Four of these a year hold the top of a lunar rover's front wall, which must come off forward for service without touching the roof's screws. Take the line where the wall's face meets the level of the roof's top as datum. The wall is 4 mm thick and ends 3 mm below that level; the 3 mm roof lies on it, its front edge 1 mm behind the wall's face. A beam behind the wall has two M2.5 threads, 25 mm apart and 22 mm down. Trim strips on either side leave 39 mm of width, and a blanket on the roof begins 13 mm back.

Since the wall leaves forward, the cleat may hook over the roof but not be fastened to it. A plain angle does this. It is cut by laser from 1 mm 5052-H32, bent once with a 1 mm inside radius, and anodised. The roof's edge stands back by that same millimetre, so the bend doesn't foul it.

The top leg reaches 12 mm back from the wall's face, 11 mm of it over the roof, and stops just before the blanket. It sets the wall's height, and slides off with it. The front leg reaches 37 mm down, which puts the two 2.9 mm holes well inside it and spreads the screw heads' pressure over the wall's face. A width of 37 mm leaves 1 mm to the trim on each side and 6 mm from each hole's centre to the edge.

CAD program (build123d, mm):

```python
"""Top cleat."""

import math
from build123d import *

Y = Vector(0, 1, 0)
Z = Vector(0, 0, 1)
SIDES = (-1, 1)
CLEAR = {2: 2.4, 2.5: 2.9, 3: 3.4, 4: 4.5, 5: 5.5}  # ISO 273 medium clearance holes


def pair(point):
    return [(side * point[0], point[1]) for side in SIDES]


EAVE = 407
ROOF_T = 3
ROOF_Z = EAVE + ROOF_T
BROW_T = 1
BROW_FOOT = 12
TOP_CLEAT = (37, 38)
CLEAT_SCREW = (12.5, 388)


def aim(point, way, x=None):
    """A place whose z points along way: out of a hole, or toward a screw's head."""
    return Plane(origin=point, x_dir=x, z_dir=way).location


def chamfered(outline):
    """The corners (diameter, z) of an outline, in which a third number chamfers that corner."""
    corners = []
    for k, (d, z, *cut) in enumerate(outline):
        for other in (outline[k - 1], outline[(k + 1) % len(outline)]) if cut else ():
            share = cut[0] / math.hypot((other[0] - d) / 2, other[1] - z)
            corners.append((d + (other[0] - d) * share, z + (other[1] - z) * share))
        corners += [] if cut else [(d, z)]
    return corners


def turned(outline):
    with BuildPart() as piece:
        with BuildSketch(Plane.XZ):
            Polygon(*[(d / 2, z) for d, z in chamfered(outline)], align=None)
        revolve(axis=Axis.Z)
    return piece.part


def drilled(places, d, depth, mouth=0):
    """Plain holes, with a 90 degree mouth of that diameter."""
    top = [(mouth, 0), (d, (d - mouth) / 2)] if mouth else [(d, 0)]
    hole = turned([(0, 0), *top, (d, -depth), (0, -depth)])
    with Locations(*places):
        add(hole, mode=Mode.SUBTRACT)


def folded(points, t):
    """The section of a sheet that lies to the left of these points, bent with an inner radius of one thickness."""
    points = [Vector(*p) for p in points]
    ways = [(b - a).normalized() for a, b in zip(points, points[1:])]
    lefts = [Z.cross(w) for w in ways]
    far = [p + (a + b) * (t / (1 + a.dot(b))) for p, a, b in zip(points, lefts[:1] + lefts, lefts + lefts[-1:])]
    with BuildSketch() as section:
        Polygon(*[(p.X, p.Y) for p in points + far[::-1]], align=None)
        for near, other, a, b in zip(points[1:], far[1:], ways, ways[1:]):
            for corner, inner in ((near, a.cross(b).Z < 0), (other, a.cross(b).Z > 0)):
                fillet(section.vertices().sort_by_distance(corner)[0], t if inner else 2 * t)
    return section.sketch


def brow(wide, high):
    """A strip that is folded over the roof's front edge."""
    with BuildPart() as strip:
        with BuildSketch(Plane.YZ):
            add(folded([(0, BROW_T - high), (0, 0), (BROW_FOOT, 0)], BROW_T))
        extrude(amount=wide / 2, both=True)
    return strip.part


with BuildPart() as cleat:
    add(brow(*TOP_CLEAT))
    drilled([aim((x, -BROW_T, z - ROOF_Z), -Y) for x, z in pair(CLEAT_SCREW)], CLEAR[2.5], BROW_T)

result = cleat.part
```
